A survey antenna stands on a sliding mast on top of an outdoor robot. This piece stands between the robot's cover and the collar that clamps the mast. Datum: centre of its seat on the cover, z up, mm.
- Cover: flat seat in a round clearing of 60.6, with a raised disc 27.4 across and 1.5 high. Three M4 screws come up from below on a 40 circle, at 90°, 210° and 330°.
- Mast: 16 mm tube on the disc when lowest. It must rise 30 and no further. A circlip 19.6 across, with ears that reach 12.3 from the axis, sits on it, its top 3.5 above the mast's foot.
- Collar: foot 53 across, held from below by two 2.9 mm tapping screws at (±13, 13).
- A 100 N push acts 206 above the seat with the mast up.
- Rain runs down the mast.
- 60 a year.

The mast's stroke sets the height. At its lowest the circlip's top is at 1.5 + 3.5 = 5 mm; after 30 mm it must meet a stop, so the underside of the top plate lies at 35. The plate is 6 mm thick, for the guide and the collar's screws, which makes the neck 41 high.

The push gives 100 × 206 = 20.6 N m at the seat. I use nearly all the room: a tube 60 across with a 3 mm wall, stressed to only 2.8 MPa. Sintered PA12 bears that, and no tool is needed for 60 a year.

Three bosses take threaded inserts for the M4 screws, and a rib ties each to the wall. The worst screw sees about 310 N. The bosses also stand round the cover's disc with 0.3 to spare, so they centre the neck.

The top bore is 16.3 mm and chamfered at both ends. Water that gets past it leaves by three slots at the foot, each 5 wide and 3 high, at 0°, 180° and 270°. A single slot would drain only one bay of three: the bosses and their ribs close off the other two, which would hold water up to 1.5 mm deep, level with the disc, but for what seeps through the 0.3 mm gaps. The slots take 45 mm² from the wall's section at the foot, where the bosses add 280 mm².

The model, in FreeCAD:

```python
"""Neck."""

import FreeCAD as App
import Part
from FreeCAD import Vector

SEAM_BOSS = 12
MAST_D = 16
NECK_D = 60
NECK_H = 41
NECK_TOP_T = 6
NECK_SCREW_R = 20
COLLAR_SCREWS = ((-13, 13), (13, 13))
END_CHAMFER, GAP = 0.5, 0.3  # the gap is the play against one sintered face; two have twice as much
Z = Vector(0, 0, 1)


def block(x0, x1, y0, y1, z0, z1):
    return Part.makeBox(x1 - x0, y1 - y0, z1 - z0, Vector(x0, y0, z0))


def barrel(d, z0, z1):
    return Part.makeCylinder(d / 2, z1 - z0, Vector(0, 0, z0))


def lead_in(d, z, way=Z):
    """Chamfers the mouth of a bore that runs that way from z."""
    return Part.makeCone(d / 2 + END_CHAMFER, d / 2, END_CHAMFER, Vector(0, 0, z), way)


def bore(d, z0, z1):
    return barrel(d, z0, z1).multiFuse([lead_in(d, z0), lead_in(d, z1, -Z)])


def turn(a):
    return App.Placement(Vector(0, 0, 0), App.Rotation(Z, a))


NECK_SCREWS = [turn(a) * App.Placement(Vector(NECK_SCREW_R, 0, 0), App.Rotation()) for a in (90, 210, 330)]

neck = barrel(NECK_D, 0, NECK_H)
neck = neck.makeFillet(2.5, [e for e in neck.Edges if e.CenterOfMass.z > NECK_H - 0.01])
neck = neck.cut(barrel(NECK_D - 6, 0, NECK_H - NECK_TOP_T))
neck = neck.cut(bore(MAST_D + GAP, NECK_H - NECK_TOP_T, NECK_H))

boss = barrel(SEAM_BOSS, 0, 12).fuse(block(0, NECK_D / 2 - NECK_SCREW_R - 2, -3, 3, 0, 12)).removeSplitter()
neck = neck.multiFuse([boss.transformed(p.toMatrix()) for p in NECK_SCREWS]).removeSplitter()
for p in NECK_SCREWS:
    neck = neck.cut(barrel(5, 0, 8).transformed(p.toMatrix()))

for x, y in COLLAR_SCREWS:
    neck = neck.cut(barrel(3.2, NECK_H - NECK_TOP_T, NECK_H).translated(Vector(x, y, 0)))

for a in (0, 180, 270):  # one slot for each bay between the bosses drains the rain that runs down the mast
    neck = neck.cut(block(NECK_SCREW_R, NECK_D, -2.5, 2.5, 0, 3).transformed(turn(a).toMatrix()))

result = neck.removeSplitter()
Part.show(result)
```
